- Purpose: hold the front of an alternator beside a small engine, and the foot of the slotted stay that tensions its belt.
- Datum: crankshaft axis on the engine's flange; X to the right, Z up.
- Engine: flange boss 124 mm across with four M8 threads on a 92 mm circle at 45 degrees. More M8 threads at (80, 26) and (130, 32).
- A pulley hub of 36 mm turns in the middle, from 7 mm ahead of the flange.
- Alternator: M10 pivot bolt at (-168.8, 7.7). Its body is 120 mm across, centred 78 mm from that bolt, and reaches 6 mm forward of the flange. At its closest swing the centre is at (-175.6, 85.4).
- Stay foot: M8 bolt at (-100, 48).
- Load: 3.9 kg of alternator shaken at 3,600 rpm, and about 225 N of belt pull.
- Outdoor use; 300 needed each year.

Everything bolts to one plane, so this is a flat laser-cut plate: 6 mm S235, painted.

A 124 mm disc covers the engine's flange boss. From it one arm tapers out to the alternator's pivot and the stay foot, and another to the two threads on the right. Using all six engine threads spreads the shaking load beyond the 92 mm circle.

The alternator's body comes through the plane of the plate. I cut a 126 mm arc round its closest position, which clears it by 3 mm. Between that arc and the pivot hole 9.8 mm of steel remain.

The middle hole is 42 mm, 3 mm wider all round than the pulley hub, which ends just 1 mm in front of the plate. M8 holes are 9 mm for easy fitting. The pivot hole is only 10.4, because slack there would let the alternator tilt under belt pull.

The part in FreeCAD (millimetres):

```python
"""Engine plate, drawn lying flat: y here is the brief's Z, the back lies on the engine's flange at z = 0, and z points forward, away from the engine."""

import math
import FreeCAD as App
import Part
from FreeCAD import Vector

CLEAR = {3: 3.4, 4: 4.5, 5: 5.5, 6: 6.6, 8: 9, 10: 11}  # clearance holes
EDGE_BREAK = 0.3  # pieces too large for the tumbler have their cut edges brushed before coating
ENGINE_PCD = 92
ENGINE_PLATE_T = 6
HEAD_EARS = ((80, 26), (130, 32))
ALT_AT = (-189, 83)
ALT_R = 60
ALT_FOOT = (78, -75)
ALT_SWING = (-10, 14)  # about its foot: the centres close by 11 to fit the belt, and open by 14 to tighten it
PULLEY_HUB = 36
STAY_FOOT = (-100, 48)


def polar(radius, angle, about=(0, 0)):
    return about[0] + radius * math.cos(math.radians(angle)), about[1] + radius * math.sin(math.radians(angle))


def square(circle):
    """Four holes on a bolt circle, at 45 degrees."""
    return [polar(circle / 2, 45 + 90 * k) for k in range(4)]


def holes(size, places):
    """Cutters for round holes through the plate."""
    return [Part.makeCylinder(size / 2, ENGINE_PLATE_T, Vector(x, y, 0)) for x, y in places]


def break_edges(sheet):
    """Breaks both edges of every cut but the round holes."""
    edges = [edge for edge in sheet.Edges if edge.BoundBox.ZLength < 0.01 and len(edge.Vertexes) == 2]
    return sheet.makeChamfer(EDGE_BREAK, edges)


def tangents(circles):
    """Corners of the band that runs anticlockwise round circles (x, y, radius)."""
    points = []
    for (x0, y0, r0), (x1, y1, r1) in zip(circles, circles[1:] + circles[:1]):
        normal = math.degrees(math.atan2(y1 - y0, x1 - x0) - math.acos((r0 - r1) / math.hypot(x1 - x0, y1 - y0)))
        points += [polar(r0, normal, (x0, y0)), polar(r1, normal, (x1, y1))]
    return points


def band(*circles):
    """Face that fills that band."""
    points = tangents(list(circles))
    edges = []
    for k, (x, y, radius) in enumerate(circles):
        start, end, following = points[2 * k - 1], points[2 * k], points[2 * k + 1]
        chord = math.degrees(math.atan2(end[1] - start[1], end[0] - start[0]))
        middle = polar(radius, chord - 90, (x, y))
        edges.append(Part.Arc(Vector(*start), Vector(*middle), Vector(*end)).toShape())
        edges.append(Part.LineSegment(Vector(*end), Vector(*following)).toShape())
    return Part.Face(Part.Wire(edges))


FOOT_AT = polar(*ALT_FOOT, ALT_AT)


def swung(at, angle):
    """Where a point of the alternator lies when this is turned about its foot."""
    x, y = at[0] - FOOT_AT[0], at[1] - FOOT_AT[1]
    return polar(math.hypot(x, y), math.degrees(math.atan2(y, x)) + angle, FOOT_AT)


brushed = True

# the outline passes the hub twice: below, and between the ear and the stay
outline = band((0, 0, 62), (*HEAD_EARS[1], 19), (0, 0, 62), (*STAY_FOOT, 13), (*FOOT_AT, 14))
plate = outline.extrude(Vector(0, 0, ENGINE_PLATE_T))
plate = plate.cut(
    holes(2 * ALT_R + 6, [swung(ALT_AT, ALT_SWING[0])])
    + holes(PULLEY_HUB + 6, [(0, 0)])
    + holes(CLEAR[8], [*square(ENGINE_PCD), *HEAD_EARS, STAY_FOOT])
    + holes(10.4, [FOOT_AT])
)
if brushed:
    plate = break_edges(plate)

result = plate
Part.show(result)
```
